At the tip of each drone arm we need a housing that holds the motor on top and the speed controller inside. Measure from the motor's upright axis and the tube's level axis.

The tube is 30 outside and ends 46 inboard of the motor axis, with a 3.1 mm hole in its side 15 from the end. The motor needs four M4 screws on a 36 mm circle, entered from below, with 7.5 mm of thread in its base. Its three leads come down 30 inboard of the axis, through a grommet for a 12 mm hole. The controller, 62 by 30 by 26 with its plug, is glued to a lid that closes the housing from below with M3 screws at (±40.5, ±17.5). A lamp with an 8 mm spigot faces outward, 6 below the tube's axis.

Loads are 69 N of thrust and 2.8 N m of motor torque. The controller sheds its heat into the lid. Rain. 720 a year.

One milled piece of 6061 keeps the motor's seat true to the tube, so the rotor stands square to its arm. At 720 a year a casting would need a tool and still have to be milled on these faces.

The box is 92 by 46 by 36. From below I mill a pocket 84 by 40 and 32 deep, which takes the 26 mm controller. That leaves a 4 mm roof under the motor, so an M4 by 10 screw reaches 6 mm into its thread. The pocket's corners have a 14 mm radius. This suits a stout cutter and leaves metal for the lid's threads, with about 1.5 mm between thread and pocket.

The socket reaches 45 over the tube. It is slit and clamped by two M3 screws, and a pressed pin in the tube's hole sets the angle. Thrust makes only 69 × 0.091 = 6.3 N m at its mouth. A 22 mm bore leads the cables into the pocket, and the lamp has its own 8.1 hole in the end wall.

The model, in CadQuery:

```python
"""Motor mount."""

import math
import cadquery as cq

PITCH = {2: 0.4, 3: 0.5, 4: 0.7, 5: 0.8, 6: 1, 16: 1}
CLEAR = {2: 2.4, 3: 3.4, 4: 4.5, 5: 5.5}
LEAD_IN = 0.5
TUBE_BORE = 30.1
WIRE_BORE = 22
SOCKET_D, SOCKET_L = 35, 45
KEEL_HALF, KEEL_DEPTH, KEEL_L, KEEL_FLAT = 6, 7.5, 20, 18
CLAMP_OFFSET, CLAMP_SEAT, CLAMP_PITCH, CLAMP_SPOT = 3, 5.5, 10, 6.2
SLIT, SAW_D, SAW_OFFSET, SLIT_L = 1.5, 40, 14.5, 17
PIN_D = 3
PIN_X = 15
PRESS = 0.02
POD_L, POD_W, POD_H, POD_CORNER = 92, 46, 36, 7
CAVITY, CAVITY_CORNER, POD_ROOF = (84, 40), 14, 4
LID_SCREW = (40.5, 17.5)
LID_TAP = 8
PHASE_HOLE, LAMP_HOLE = (-30, 12), (-6, 8.1)  # place and diameter
MOTOR_PCD = 36


def corners(x, y):
    return [(a, b) for a in (-x, x) for b in (-y, y)]


def ring(pcd):
    a = pcd / 2 * math.cos(math.radians(45))
    return corners(a, a)


def tapped(d, depth):
    """A blind tapped hole with its drill's point, from z = 0 upward."""
    core, drilled = (d - PITCH[d]) / 2, depth + 2 * PITCH[d]
    tip = drilled + core * math.tan(math.radians(20))
    return (
        cq.Workplane("XZ")
        .polyline([(0, 0), (d / 2, 0), (d / 2, depth), (core, depth), (core, drilled), (0, tip)])
        .close()
        .revolve(360, (0, 0, 0), (0, 1, 0))
    )


def seat(mouth, depth):
    """The bore for an arm tube with its lead-in, from the mouth toward +x."""
    r = TUBE_BORE / 2
    return (
        cq.Workplane("XY")
        .polyline([
            (mouth, 0),
            (mouth, r + LEAD_IN),
            (mouth + LEAD_IN, r),
            (mouth + depth, r),
            (mouth + depth, 0),
        ])
        .close()
        .revolve(360, (0, 0, 0), (1, 0, 0))
    )


def clamp_holes(mouth):
    """Spot face, clearance on the near side of the slit, thread on the far side."""
    spots = [
        (mouth + (KEEL_L + side * CLAMP_PITCH) / 2, -SOCKET_D / 2 - CLAMP_OFFSET)
        for side in (-1, 1)
    ]
    plane = cq.Workplane("XZ", origin=(0, CLAMP_SEAT, 0)).pushPoints(spots)
    spot_faces = plane.circle(CLAMP_SPOT / 2).extrude(-SOCKET_D)
    clearance = plane.circle(CLEAR[3] / 2).extrude(CLAMP_SEAT)
    thread = plane.circle(3 / 2).extrude(SOCKET_D)
    return spot_faces, clearance, thread


def make_socket(floor):
    """A slit socket for an arm tube, from its mouth toward +x; the tube stops at floor."""
    mouth = floor - SOCKET_L

    # A circle with tangents out to the flat-ended keel
    r, height = SOCKET_D / 2, SOCKET_D / 2 + KEEL_DEPTH
    touch = math.atan2(height, KEEL_HALF) - math.acos(r / math.hypot(KEEL_HALF, height))
    tx, ty = r * math.cos(touch), -r * math.sin(touch)
    socket = (
        cq.Workplane("YZ", origin=(mouth, 0, 0))
        .moveTo(tx, ty)
        .lineTo(KEEL_HALF, -height)
        .lineTo(-KEEL_HALF, -height)
        .lineTo(-tx, ty)
        .threePointArc((0, r), (tx, ty))
        .close()
        .extrude(SOCKET_L)
    )

    below_keel = (
        cq.Workplane("XY")
        .box(SOCKET_L, SOCKET_D, SOCKET_D, centered=(False, True, False))
        .translate((mouth + KEEL_L, 0, -KEEL_FLAT - SOCKET_D))
    )
    slit = (
        cq.Workplane("XZ")
        .center(mouth, -SOCKET_D / 2 - SAW_OFFSET)
        .slot2D(2 * SLIT_L + SAW_D, SAW_D)
        .extrude(SLIT / 2, both=True)
    )
    pin = (
        cq.Workplane("XZ")
        .center(floor - PIN_X, 0)
        .circle((PIN_D - PRESS) / 2)
        .extrude(-SOCKET_D)
    )

    socket = socket.cut(below_keel).cut(seat(mouth, SOCKET_L)).cut(slit)
    for holes in clamp_holes(mouth):
        socket = socket.cut(holes)
    return socket.cut(pin)


# Round at the tip, square where the socket begins
pod = cq.Workplane("XY").box(POD_L, POD_W, POD_H).edges("|Z and >X").fillet(POD_CORNER)

cavity = (
    cq.Workplane("XY", origin=(0, 0, -POD_H / 2))
    .rect(*CAVITY)
    .extrude(POD_H - POD_ROOF)
    .edges("|Z")
    .fillet(CAVITY_CORNER)
)
wire_bore = cq.Workplane("YZ").circle(WIRE_BORE / 2).extrude(-POD_L / 2)
lamp_hole = (
    cq.Workplane("YZ").center(0, LAMP_HOLE[0]).circle(LAMP_HOLE[1] / 2).extrude(POD_L / 2)
)

part = pod.union(make_socket(-POD_L / 2)).cut(cavity).cut(wire_bore).cut(lamp_hole)

motor_holes = (
    cq.Workplane("XY").pushPoints(ring(MOTOR_PCD)).circle(CLEAR[4] / 2).extrude(POD_H)
)
phase_hole = (
    cq.Workplane("XY").center(PHASE_HOLE[0], 0).circle(PHASE_HOLE[1] / 2).extrude(POD_H)
)
part = part.cut(motor_holes).cut(phase_hole)

lid_tap = tapped(3, LID_TAP)
for x, y in corners(*LID_SCREW):
    part = part.cut(lid_tap.translate((x, y, -POD_H / 2)))

result = part
```
